A battery's control board sits in air of -70 °C with a 3.5 W heater, and this cover should keep its chips above their -40 °C rating. The board is 160 × 88 and its front stands 7.6 mm off the flat end, 168 × 96, on which the cover rests; most parts are up to 5 mm high, but from the board's middle, plugs and fuses stand tall in four areas that must stay open (x -63 to 66, y -42.5 to -25; x -66 to 23, y 33 to 42.5; x -20 to 12, y 15 to 33; x 61 to 67, y 7 to 27). The cover comes off for service, carries no load, and is needed eighteen times a year.

With only 3.5 W to spend, the cover should trap little air and insulate well, so it is foam. The pocket, 162 × 90, clears the board by 1 mm all round. At 13 deep it leaves 5.4 mm over the board's front, just enough for the low parts.

The roof is 8 mm thick and the walls are 5 and 7. I estimate that this holds the board near -15 °C, with some help from the warm battery behind it; that is still to be tested.

The tall parts stand through windows cut about 1 mm larger than their areas. Fuses and plugs can then be changed with the cover on.

It is milled from a block, inside up, in one set-up. The pocket and windows have rounded corners, so a small cutter does both. Tape holds it, as nothing pulls on it.

CAD program (FreeCAD, mm):

```python
"""Board hood. Taped on the battery's flat end, it shuts the board's chips in with their heater; z = 0 is its rim."""

import FreeCAD as App
import Part
from FreeCAD import Vector

HOOD, HOOD_POCKET, HOOD_CORNER = (172, 104, 21), (162, 90, 13), 2.5  # foam over a pack's board
HOOD_WINDOWS = ((-64, 67, -43.5, -24), (-67, 24, 32, 43.5), (-21, 13, 14, 32), (60, 68, 6, 28))  # x from, to, y from, to: plugs and blade fuses stand through them


def centred_box(length, width, height):
    return Part.makeBox(length, width, height, Vector(-length / 2, -width / 2, 0))


def round_upright_edges(solid, radius):
    return solid.makeFillet(radius, [e for e in solid.Edges if e.BoundBox.ZLength > 1])


def hood_windows():
    boxes = [Part.makeBox(x1 - x0, y1 - y0, HOOD[2], Vector(x0, y0, 0)) for x0, x1, y0, y1 in HOOD_WINDOWS]
    windows = boxes[0].multiFuse(boxes[1:]).removeSplitter()
    return [round_upright_edges(window, HOOD_CORNER + 0.5) for window in windows.Solids]


hood = centred_box(*HOOD)
hood = hood.cut(round_upright_edges(centred_box(*HOOD_POCKET), HOOD_CORNER + 1))
for window in hood_windows():
    hood = hood.cut(window)

result = hood.removeSplitter()
Part.show(result)
```
